- Job: the body of a robotic mower's driven wheel, between a steel hub and a soft tyre.
- Datum: the axis, and z outward from the inner face.
- Hub: hexagon, 17.46 mm across flats, z 0 to 17, with a groove 16 mm in diameter from z 5 to 8. A nut and a 23 mm washer clamp its outer end, up to z 30.
- Tyre: bore 184 mm before fitting, z 0 to 30. Its side wall covers z 30 to 34, in to radius 81. Lips 1.5 mm thick hook in at z 0. Six keys, 60° apart and 17.4° wide, fill radius 83 to 89.6 down to z 23.
- Cap: 43 mm rim resting at z 31, with a 38.4 mm collar down to z 28.5. Inside the collar, a 26 mm sleeve reaches down to z 14.5 and snaps behind the washer, which holds the cap.
- Loads: 5 N m, 184 N radially, and 61 N sideways at radius 105.
- Wet grass and stones; 40,000 a year.

The torque has to pass from steel into plastic without slip, so the wheel is moulded over the hub in PP-GF30. The hexagon turns it, and the plastic in the groove holds it endways. At 5 N m the pressure near the hexagon's corners is about 10 MPa.

The boss is 25.5 mm across, which leaves 2.7 mm over those corners. It ends at z 12.5, short of the hub's end, so the nut clamps steel only and can't loosen as plastic creeps.

A 3 mm web on the inner side joins rings of radius 93 and 81, with 18 ribs of 2.6 mm outside the cap's ring and six more inside it, round the boss. The outer ribs' 20° pitch leaves room for the tyre's keys, which then can't slip round. The 186 mm rim stretches the tyre by 1 mm in radius, and a step 1.5 mm deep takes its lips. A ring round the hub, bored 38.2 mm at its foot and widening outward, receives the cap.

CAD program (CadQuery, mm):

```python
"""Wheel."""

import math
import cadquery as cq

WHEEL_WIDTH = 34
RIB_ROOT = 1.2
WALL = 3
HUB_LONG = 17
HUB_HEX, HUB_GROOVE, HUB_BOSS = 17.46, (8, 5, 8), (25.5, 12.5)  # the wheel's steel hub: across flats; radius, from, to; the plastic round it
RIM_R = 93
TYRE_WALL_R = 81
RIBS = 18
TYRE_LIP = 1.5
DRAFT = 0.55


def lean(height, angle=DRAFT):
    return abs(height) * math.tan(math.radians(angle))


def make_rib(x0, x1, width, z0, z1):
    """A rib along x, narrowing toward z1 by its draft."""
    long, inset = x1 - x0, lean(z1 - z0)
    return (
        cq.Workplane("XY", origin=((x0 + x1) / 2, 0, z0))
        .rect(long, width)
        .workplane(offset=z1 - z0)
        .rect(long - 2 * inset, width - 2 * inset)
        .loft(ruled=True)
    )


def make_wheel_hub():
    r, z0, z1 = HUB_GROOVE
    groove = cq.Workplane("XY", origin=(0, 0, z0)).circle(HUB_HEX).circle(r).extrude(z1 - z0)
    return cq.Workplane("XY").polygon(6, HUB_HEX / math.cos(math.pi / 6)).extrude(HUB_LONG).cut(groove)


rim_top = WHEEL_WIDTH - 4
ring_top = WHEEL_WIDTH - 3
boss_r, boss_top = HUB_BOSS[0] / 2, HUB_BOSS[1]

section = [
    (0, 0),
    (RIM_R - TYRE_LIP, 0),
    (RIM_R - TYRE_LIP, TYRE_LIP),
    # rim
    (RIM_R, TYRE_LIP),
    (RIM_R - lean(rim_top - TYRE_LIP), rim_top),
    (RIM_R - 3 + lean(rim_top - WALL), rim_top),
    (RIM_R - 3, WALL),
    # tyre wall
    (TYRE_WALL_R, WALL),
    (TYRE_WALL_R - lean(WHEEL_WIDTH - WALL), WHEEL_WIDTH),
    (TYRE_WALL_R - 3 + lean(WHEEL_WIDTH - WALL), WHEEL_WIDTH),
    (TYRE_WALL_R - 3, WALL),
    # inner ring
    (22, WALL),
    (22 - lean(ring_top - WALL), ring_top),
    (19.1 + lean(ring_top - WALL), ring_top),
    (19.1, WALL),
    # hub boss
    (boss_r, WALL),
    (boss_r - lean(boss_top - WALL), boss_top),
    (0, boss_top),
]
wheel = cq.Workplane("XZ").polyline(section).close().revolve(360, (0, 0, 0), (0, 1, 0))

rib = make_rib(20, RIM_R - 1.5, 2.6, WALL - 1, WHEEL_WIDTH - 4.5)
for k in range(RIBS):
    wheel = wheel.union(rib.rotate((0, 0, 0), (0, 0, 1), k * 360 / RIBS))

hub_rib = make_rib(7, 20, 2.4, WALL - 1, HUB_BOSS[1] - 1)
for k in range(6):
    wheel = wheel.union(hub_rib.rotate((0, 0, 0), (0, 0, 1), k * 60))

# the inside corners that lie on the floor of the pockets, or start from it
wheel = (
    wheel.edges()
    .filter(lambda edge: any(abs(end.Z - WALL) < 0.001 for end in edge.Vertices()))
    .fillet(RIB_ROOT)
)

wheel = wheel.cut(make_wheel_hub())  # moulded over the hub's hexagon and into its groove

result = wheel
```
